This insulating tube forms the wall of a 12 kV vacuum switch and separates its two live ends by at least 120 mm of air and 125 mm of surface path, inside 85 mm diameter. Taking the lower end face as datum, copper flanges are brazed to both end faces, and their 63.4 mm skirts enter the mouths by about 3 mm, growing about 0.6 mm more than the tube at brazing heat. A floating metal shield, 61 mm across, hangs inside: its 49.5 mm neck passes a support whose top is at 90 mm, its 45° shoulder bears from below, and a flat ring of 58 mm outside and 50 mm inside diameter is brazed on top. The switch hangs from its upper end, and 60 N pulls sideways 42.5 mm below the datum. Surroundings are −40 to +85 °C, with vacuum inside; 20,000 are needed a year.

The tube must insulate, hold vacuum and survive brazing, so it is alumina, pressed isostatically, turned green and fired. A length of 121.5 mm covers the air gap. A plain outside would give about 122 mm of creepage; seventeen round ribs, 1.75 mm high, raise it to about 142 mm.

The wall is 4 mm at the rib roots. The side pull gives 60 N × 164 mm = 9.8 N m at the top, under 1 MPa, so strength doesn't set it. It leaves end faces 2.75 mm wide between the chamfers for brazing.

The mouths are 64 mm, which gives the skirts 0.6 mm to grow into. The ledge has a 51.5 mm hole, a 2 mm land and a 45° underside that matches the shield's shoulder. Its corners are rounded by 0.5 mm. Firing shrinkage varies, so ends, mouths and ledge are ground. Silver-copper braze doesn't wet bare alumina, so the end faces and the ledge's top are then metallised with molybdenum-manganese and nickel-plated.

CAD program (build123d, mm):

```python
"""Envelope."""

from build123d import *

EDGE = 0.5
RIB_D, ROOT_D = 75, 71.5
RIB_PITCH, RIB_MARGIN = 6.5, 5.5
CREST_SHARE = 0.6  # of the pitch; the rest is the round valley
LOWER_RIBS, UPPER_RIBS = 10, 7  # with a plain band, one rib wide, between them
ENVELOPE_L = (LOWER_RIBS + UPPER_RIBS) * RIB_PITCH + 2 * RIB_MARGIN
BORE_D = 63.5
REGISTER_D, REGISTER_L = 64, 4  # ground mouths of the bore, which centre the end shields
LEDGE_D, LEDGE_TOP, LEDGE_LAND = 51.5, 90, 2  # carries the vapour shield


def rib_wave(first, count):
    """The outline of a run of ribs, from root to root, its first crest at that height."""
    root = ROOT_D / 2
    flank = RIB_D / 2 - CREST_SHARE * (RIB_D - ROOT_D) / 2
    turns = [(flank, first + (n + side * CREST_SHARE / 2) * RIB_PITCH) for n in range(count) for side in (-1, 1)]
    start, heading = (root, first - RIB_PITCH / 2), (0, 1)
    with BuildLine() as wave:
        for end in [*turns, (root, first + (count - 0.5) * RIB_PITCH)]:
            arc = TangentArc(start, end, tangent=heading)
            start, heading = end, arc % 1
    return wave.line


lower = rib_wave(RIB_MARGIN, LOWER_RIBS)
upper = rib_wave(RIB_MARGIN + (LOWER_RIBS + 1) * RIB_PITCH, UPPER_RIBS)
root, bore, ledge, land = ROOT_D / 2, BORE_D / 2, LEDGE_D / 2, LEDGE_TOP - LEDGE_LAND
mouth = [(bore, REGISTER_L + REGISTER_D - BORE_D), (REGISTER_D / 2, REGISTER_L), (REGISTER_D / 2, 0), (root, 0)]
with BuildPart() as envelope:
    with BuildSketch(Plane.XZ) as wall:
        with BuildLine():
            add([lower, upper])
            Line(lower @ 1, upper @ 0)
            Polyline(upper @ 1, *[(r, ENVELOPE_L - z) for r, z in mouth[::-1]], (bore, LEDGE_TOP), (ledge, LEDGE_TOP),
                     (ledge, land), (bore, land - bore + ledge), *mouth, lower @ 0)
        make_face()
        fillet(wall.vertices().filter_by_position(Axis.X, 0, bore + EDGE).filter_by_position(Axis.Y, ENVELOPE_L / 2, LEDGE_TOP + EDGE), EDGE)
        corners = wall.vertices().group_by(Axis.Y)
        chamfer(corners[0] + corners[-1], EDGE)
    revolve(axis=Axis.Z)

result = envelope.part
```
